The two half shells of a model glider's nose meet on the centre plane. They need a backing to glue to, and the nose is the first thing to hit in a bad landing.

- Seam outline, outside, as distance behind the nose and heights above the ground line in mm: tip at height 67.5; at 12, heights 53.5 and 81; at 30, 42 and 93; at 65, 29 and 111.5.
- Shell thickness 0.5 mm.
- A 3 mm bulkhead crosses with its front face at 47. It can be notched at top and bottom.
- On the belly a screw block starts at 77.5. At the top the canopy's tongue and rim come forward to 62. Both must stay clear.
- A stack of ballast on the bulkhead needs the middle of the nose free.
- Quantity: 150 a year.

I make this as a flat U that lies in the seam plane, laser-cut from 3 mm birch plywood. A single piece round the tip ties the upper and lower seams together, which two separate strips would not.

The legs are about 5 mm deep. At the tip the wood is thicker, from 2.5 to 12 mm behind the nose, because the shell is narrow there and takes the first knock. The shell curves away on both sides of the seam, so I set the outer edge from the shell's inside at 1.5 mm off centre. The strip's corners then clear the shell, and glue fills the middle.

The upper leg ends at 54 mm, 8 mm short of the canopy's tongue. The lower leg ends at 76 mm, 1.5 mm before the screw block. Both legs pass through the bulkhead's notches, which hold the strip in place for bonding.

The model, in CadQuery:

```python
"""Nose strip. It backs the seam round the nose, and lies in two notches of the bulkhead.

It is drawn flat: x = 0 is the tip of the nose and x is negative behind it, y is the height above the ground line, and the seam plane is at z = 1.5."""

import math
import cadquery as cq

HULL = [(0, 1.5, 65.5, 69.5, 67.5), (-4, 4.5, 61, 74, 67), (-12, 9, 53.5, 81, 65), (-30, 16, 42, 93, 62), (-65, 27, 29, 111.5, 59),
        (-110, 37, 17, 129.5, 59), (-170, 46, 7.5, 148, 59), (-215, 49.5, 4.5, 160.5, 59), (-250, 50, 4, 164.5, 59), (-300, 49, 5, 158, 59),
        (-380, 45.5, 8, 146, 59), (-480, 40.5, 11.5, 132, 59), (-600, 35, 14.5, 117.5, 60), (-750, 29.5, 20, 105.5, 61),
        (-880, 25, 26.5, 99, 62), (-970, 20.5, 34, 92.5, 63), (-1020, 16.5, 41.5, 86, 63), (-1040, 14.5, 45, 82.5, 63)]
HULL_FULLNESS = (2.4, 2.2)  # above and below the widest line; 2 is an ellipse
HULL_WALL = 0.5
SIDE_PLAY = 0.12
BOND = 0.19
HULL_INSIDE = HULL_WALL + BOND
PLY = 3
STRIP_DEPTH = 5
NOSE_STRIP_X = (-76, -54)


def between(rows, at):
    """The row of a table at any place along its first column, on a smooth curve through the given rows."""
    rows = sorted(rows)
    k = min(max(sum(r[0] <= at for r in rows) - 1, 0), len(rows) - 2)

    def slope(i, c):
        before, after = [(rows[j + 1][c] - rows[j][c]) / (rows[j + 1][0] - rows[j][0]) for j in (max(i - 1, 0), min(i, len(rows) - 2))]
        a, b = rows[i][0] - rows[max(i - 1, 0)][0], rows[min(i + 1, len(rows) - 1)][0] - rows[i][0]
        return (before * b + after * a) / (a + b)

    h = rows[k + 1][0] - rows[k][0]
    t = (at - rows[k][0]) / h
    return [(1 + 2 * t) * (1 - t) ** 2 * rows[k][c] + t * t * (3 - 2 * t) * rows[k + 1][c] + h * t * (1 - t) * ((1 - t) * slope(k, c) - t * slope(k + 1, c))
            for c in range(1, len(rows[0]))]


def hull_row(x, wall=0.0):
    """Half width, keel, crown and widest line of the fuselage at x, that far inside its skin."""
    row, ahead = between(HULL, x), between(HULL, x + 0.1)
    width, keel, crown = (v + way * wall * math.hypot(1, (a - v) / 0.1) for v, a, way in zip(row, ahead, (-1, 1, -1)))
    return width - SIDE_PLAY * (wall >= HULL_INSIDE), keel, crown, row[3]


def graded(start, end, first, growth, most):
    """Stations whose step grows from first up to most: a spline through sudden changes of step bulges."""
    runs = [0.0]
    while runs[-1] < abs(end - start):
        runs.append(runs[-1] + min(first + growth * runs[-1], most))
    return [start + (end - start) * run / runs[-1] for run in runs]


def hull_height(x, y, side, wall=0.0):
    """Height of the fuselage's top (1) or bottom (-1) at x and y."""
    width, keel, crown, widest = hull_row(x, wall)
    n, end = (HULL_FULLNESS[0], crown) if side > 0 else (HULL_FULLNESS[1], keel)
    return widest + (end - widest) * (1 - (y / width) ** n) ** (1 / n)


def line(side, wall, y, tip):
    return [(x, hull_height(x, y, side, wall)) for x in graded(tip, NOSE_STRIP_X[side > 0], 1, 0.2, 8)]


outer, inner = ([line(side, wall, y, tip) for side in (1, -1)] for wall, y, tip in ((HULL_INSIDE, PLY / 2, -2.5), (HULL_INSIDE + STRIP_DEPTH, 0, -12)))

# each spline has one step of its parameter from point to point
strip = (
    cq.Workplane("XY")
    .spline(outer[0], parameters=list(range(len(outer[0]))))
    .lineTo(*inner[0][-1])
    .spline(inner[0][::-1], parameters=list(range(len(inner[0]))))
    .lineTo(*inner[1][0])
    .spline(inner[1], parameters=list(range(len(inner[1]))))
    .lineTo(*outer[1][-1])
    .spline(outer[1][::-1], parameters=list(range(len(outer[1]))))
    .close()
    .extrude(PLY)
)

result = strip
```
